Each wheel of a small omnidirectional vehicle turns on a short axle, driven through a coupling with up to 10 N m, and 40 axles are needed a year. Measured outward from the inner side of the first bearing, two 6002 bearings (15 × 32 × 9 mm) sit at 0 to 9 and 14 to 23 mm with a spacer between them, a loose ring fills 23 to 28 mm, and the wheel's hub, with a 15 mm keyed bore, sits at 28 to 48 mm; the coupling's hub, with a 12 mm keyed bore, sits at 14 to 3 mm on the other side, and its rubber spider begins right behind it. The wheel bears 190 N in a plane at 28 mm and up to 87 N sideways at its 76 mm tread radius, indoors.

Everything on the wheel's side can be clamped in one stack, so the axle needs a single shoulder. That is a collar of 19 mm, 2 mm wide, against the first bearing. From there a 15 mm journal runs out to 47.5 mm, half a millimetre short of the wheel's face, so that an M6 end bolt and washer press on the hub and not on the axle.

At the outer bearing the bending moment is 190 × 9.5 + 87 × 76 = 8.4 N m, which gives 25 MPa in 15 mm. The 12 mm stub sees at most 60 MPa in torsion at peak, reckoned on the 9.5 mm that its keyway leaves. Its 4 × 10 mm key carries roughly 150 MPa on the flank, which C45 bears. The wheel has a 5 × 16 mm key.

The stub ends 0.5 mm inside the coupling's hub, clear of the spider. The axle is turned from both ends, the keyways are milled, and journal and stub are ground for their fits. Blackening is enough indoors.

CAD program (CadQuery, mm):

```python
"""Axle. It lies along x, which runs outward; the first bearing's inner side, from which the brief measures, is at x = 124."""

import cadquery as cq

GAP = 0.5
PITCH = {3: 0.5, 4: 0.7, 5: 0.8, 6: 1.0, 8: 1.25, 12: 1.75}
JOURNAL = 15
BEARING_X = (124, 138)
COUPLING_X = (87, 121)
COUPLING_HUB = 11
SPIDER_X = (COUPLING_X[0] + COUPLING_HUB, COUPLING_X[1] - COUPLING_HUB)  # jaws and spider, between the hubs
STUB_X = SPIDER_X[1] + GAP
STUB_D, COLLAR_D, COLLAR_W, AXLE_END = 12, 19, 2, 171.5
WHEEL_KEY = (5, 16, 161.5, 4.5)
STUB_KEY = (4, 10, 116.5, 3.5)


def tapped(x, m, depth):
    """Blind tapped hole, drilled three pitches deeper than the thread."""
    thread = cq.Workplane("YZ", origin=(x, 0, 0)).circle(m / 2).extrude(-depth)
    drill = cq.Workplane("YZ", origin=(x, 0, 0)).circle((m - PITCH[m]) / 2).extrude(-(depth + 3 * PITCH[m]))
    return thread.union(drill)


def keyway(width, length, x, floor):
    return cq.Workplane("XY", origin=(x, 0, floor)).slot2D(length, width).extrude(width)


r, stub, collar = JOURNAL / 2, STUB_D / 2, BEARING_X[0] - COLLAR_W
profile = [
    (STUB_X, 0), (STUB_X, stub - 0.5), (STUB_X + 0.5, stub), (collar, stub), (collar, COLLAR_D / 2), (BEARING_X[0], COLLAR_D / 2),
    (BEARING_X[0], r), (AXLE_END - 0.8, r), (AXLE_END, r - 0.8), (AXLE_END, 0),
]

result = (
    cq.Workplane("XY")
    .polyline(profile)
    .close()
    .revolve(360, (0, 0, 0), (1, 0, 0))
    .cut(keyway(*WHEEL_KEY))
    .cut(keyway(*STUB_KEY))
    .cut(tapped(AXLE_END, 6, 14.5))
)
```
